- Purpose: a fingertip grip at the top of a divider. The user presses it with 20 N and twirls it to scribe arcs.
- It stands on the crown of a curved steel spring: outside radius 13.75 mm, strip 1.2 mm thick and 12 mm wide. Datum: the crown's outer surface on the centreline.
- At the datum the strip has an oval hole, 6.5 mm along the curve and 1.5 mm across.
- The spring is already hardened, so it can't be drilled, bent or heated.
- The grip must neither turn nor work loose on the strip, which flexes each time the tool is set.
- Bare hands, dry workshop; 3,000 a year.

The oval hole is the only hold the spring offers, and it can also stop the grip from turning. I give the handle a spigot 3.5 mm wide whose flanks follow the oval, and rivet it over inside the strip. The head is 3.8 mm across and 0.7 mm high, so it overlaps the 1.5 mm slot by more than 1 mm on each side. The spigot goes in slightly thin, and riveting swells it tight.

Riveting decides the material: C260 brass is ductile, while leaded free-cutting brass would split.

The 4 mm neck is hollowed 0.15 mm to the strip's curve, so the 20 N goes straight into the crown and the handle stands upright. Above it the grip widens to 6 mm, with a diamond knurl for twirling and a domed end. It is 15.5 mm long. Everything round is turned and knurled from bar; the saddle and the spigot's flanks are milled afterwards.

The part in FreeCAD (millimetres):

```python
"""Handle. Before riveting, the spigot is thinner and longer, and has no head."""

import FreeCAD as App
import Part
from FreeCAD import Vector
from math import hypot, radians, sqrt, tan

CHAMFER = 0.3
BOW_D = 27.5
BOW_T = 1.2
BOW_W = 12
OVAL_L, OVAL_W = 6.5, 1.5                               # the handle's hole lies along the strip and has no corners
HANDLE_D, HANDLE_L, NECK_D, NECK_L, DOME_R = 6, 15.5, 4, 2.5, 4
GRIP_END = HANDLE_L - DOME_R + sqrt(DOME_R**2 - HANDLE_D**2 / 4)
DIAMONDS, DIAMOND_ROWS, KNURL_DEPTH = 15, 16, 0.2
DIAMOND_W, DIAMOND_L, DIAMOND_H, DIAMOND_TAPER = 1.1, 1.3, 0.25, 30
HEAD_D, HEAD_H = 3.8, 0.7                               # riveted over inside the spring
SADDLE_DEPTH = 0.15
SPIGOT_D = 3.5                                          # its flanks follow the oval, which centres and keys it
SPIGOT_PLAY = 0.2                                       # until riveting swells the spigot in its hole
SPIGOT_ROOT = 1                                         # buried in the neck

Z_AXIS = Vector(0, 0, 1)


def spigot(length, play=0):
    bottom, height = Vector(0, 0, -length), length + SPIGOT_ROOT
    ellipse = Part.Ellipse(bottom, (OVAL_L - play) / 2, (OVAL_W - play) / 2)
    oval = Part.Face(Part.Wire(ellipse.toShape())).extrude(Vector(0, 0, height))
    # the quarter turn keeps the cylinder's seam off the spigot's ends
    rod = Part.makeCylinder(SPIGOT_D / 2, height, bottom).rotated(Vector(), Z_AXIS, 90)
    return rod.common(oval)


def bow_cylinder(radius):
    return Part.makeCylinder(radius, BOW_W, Vector(0, -BOW_W / 2, -BOW_D / 2), Vector(0, 1, 0))


def rhombus(x, scale=1):
    w, l = scale * DIAMOND_W / 2, scale * DIAMOND_L / 2
    return [Vector(x, w, 0), Vector(x, 0, l), Vector(x, -w, 0), Vector(x, 0, -l)]


riveted = True

root, row = HANDLE_D / 2 - KNURL_DEPTH, (GRIP_END - NECK_L) / (DIAMOND_ROWS + 1)

head = Part.makeCylinder(HEAD_D / 2, BOW_T, Vector(0, 0, -BOW_T - HEAD_H))
rim = [e for e in head.Edges if e.BoundBox.ZMax < -BOW_T - HEAD_H / 2]
head = head.makeFillet(CHAMFER, rim).common(bow_cylinder(BOW_D / 2 - BOW_T))
rivet = head.fuse(spigot(BOW_T + HEAD_H / 2))

inset = DIAMOND_H * tan(radians(DIAMOND_TAPER))
base = rhombus(HANDLE_D / 2 - DIAMOND_H)
top = rhombus(HANDLE_D / 2, 1 - 2 * inset * hypot(DIAMOND_W, DIAMOND_L) / (DIAMOND_W * DIAMOND_L))
outlines = [base[::-1], top] + [[base[i - 1], base[i], top[i], top[i - 1]] for i in range(4)]
faces = [Part.Face(Part.makePolygon(points + points[:1])) for points in outlines]
diamond = Part.makeSolid(Part.makeShell(faces))

outline = Part.makePolygon([
    Vector(0, 0, HANDLE_L),
    Vector(0, 0, -SADDLE_DEPTH),
    Vector(NECK_D / 2, 0, -SADDLE_DEPTH),
    Vector(HANDLE_D / 2, 0, NECK_L),
    Vector(root, 0, NECK_L),
    Vector(root, 0, GRIP_END),
    Vector(HANDLE_D / 2, 0, GRIP_END),
])
dome = Part.Arc(
    Vector(HANDLE_D / 2, 0, GRIP_END),
    Vector(HANDLE_D / 4, 0, HANDLE_L - DOME_R + sqrt(DOME_R**2 - HANDLE_D**2 / 16)),
    Vector(0, 0, HANDLE_L),
)
profile = Part.Face(Part.Wire(outline.Edges + [dome.toShape()]))
handle = profile.revolve(Vector(0, 0, 0), Z_AXIS, 360).cut(bow_cylinder(BOW_D / 2))

if riveted:
    handle = handle.fuse(rivet)
else:
    area = spigot(0, SPIGOT_PLAY).Volume / SPIGOT_ROOT
    handle = handle.fuse(spigot((rivet.Volume - spigot(0).Volume) / area, SPIGOT_PLAY))

diamonds = [
    diamond.rotated(Vector(), Z_AXIS, 180 / DIAMONDS * (k + 2 * i)).translated(Vector(0, 0, NECK_L + row * (k + 1)))
    for k in range(DIAMOND_ROWS)
    for i in range(DIAMONDS)
]
handle = handle.fuse(diamonds)

result = handle
Part.show(result)
```
